The tail caster of a climbing robot swivels on this part. All heights are from the top face of the caster's fork.

The fork has a 20 mm bore, 26 mm deep, and an M8 screw that comes up through its floor. Above the fork, a shaft seal for a 28 mm track sits between 5 and 12 mm. Two tapered roller bearings with 20 mm bores follow, at 13 to 28 mm and at 83 to 98 mm, with a spacer between their inner rings. A washer and an M8 screw close the stack from above.

Bearings and seal are already in their housing when the part is pushed in from below, so it must slide through them by hand. At a step, the wheels bend it with 300 N m at the middle of the lower bearing. Grease inside, salt water outside. Sixty a year.

The bearings leave only 20 mm of diameter for 300 N m. That makes 300 N m / 782 mm³ = 384 MPa, too much for 6061 or plain stainless bar. The part is turned from 42CrMo4, bought quenched and tempered, and nickel plated against salt water.

A 28 mm collar, 13 mm high, does three jobs. It stands on the fork, gives the seal its track and carries the lower bearing's inner ring. Its upper edge is bevelled so that it enters the seal lip without cutting it.

The collar meets the shaft above it and the stub below it in a 0.5 mm radius. In sharp corners, the bending of repeated steps would start a crack. The radius clears the bearing ring, whose bore edge is rounded by at least 0.6 mm, and the fork's bore, which has a 0.5 mm chamfer.

Above the collar the shaft measures 19.97 mm, which slides through both inner rings. It ends at 97.5 mm, half a millimetre below the upper ring. The washer therefore presses on the ring and not on the shaft, and the screw clamps rings and spacer against the collar.

A 25 mm stub enters the fork. Each end has an M8 thread, 14 mm deep above and 12 mm below.

The part in CadQuery (millimetres):

```python
"""Caster spindle."""

import cadquery as cq

LEAD = 0.5                          # lead-in chamfer of seats and spigots
PITCH = {3: 0.5, 4: 0.7, 5: 0.8, 6: 1, 8: 1.25, 10: 1.5, 12: 1.75}
TAIL_Z = 215
FORK_TOP = 120
CASTER_BEARING = (20, 42, 15)
CASTER_DROP = 90
SPINDLE_STUB = 25
SPINDLE_ROOT = 0.5                  # radius in the corners above and below the collar, against fatigue
CASTER_SEAL = (28, 42, 7)
CASTER_SEAL_SEAT = 8


def tapped(body, face, d, engaged):
    """Blind metric threads that take a screw so deep, with room for the tap."""
    return body.faces(face).workplane(origin=(0, 0, 0)).hole(d, engaged + 3.5 * PITCH[d])


SPINDLE_COLLAR, SPINDLE_TOP = TAIL_Z - CASTER_DROP + CASTER_SEAL_SEAT - FORK_TOP, TAIL_Z + 3 - FORK_TOP

r, track = CASTER_BEARING[0] / 2 - 0.014, CASTER_SEAL[0] / 2

collar = cq.Workplane("XY").circle(track).extrude(SPINDLE_COLLAR).faces(">Z").edges().chamfer(1.5)

# a sliding fit: its screw clamps the inner rings and the spacer against the collar
spindle = (
    cq.Workplane("XY", origin=(0, 0, -SPINDLE_STUB))
    .circle(r)
    .extrude(SPINDLE_STUB + SPINDLE_TOP - 0.5)
    .faces("<Z or >Z")
    .edges()
    .chamfer(LEAD)
    .union(collar)
)
spindle = (
    spindle.edges("%CIRCLE")
    .filter(lambda edge: abs(edge.radius() - r) < 0.01 and -0.01 < edge.Center().z < SPINDLE_COLLAR + 0.01)
    .fillet(SPINDLE_ROOT)
)
spindle = tapped(spindle, ">Z", 8, 14)
spindle = tapped(spindle, "<Z", 8, 12)

result = spindle
```
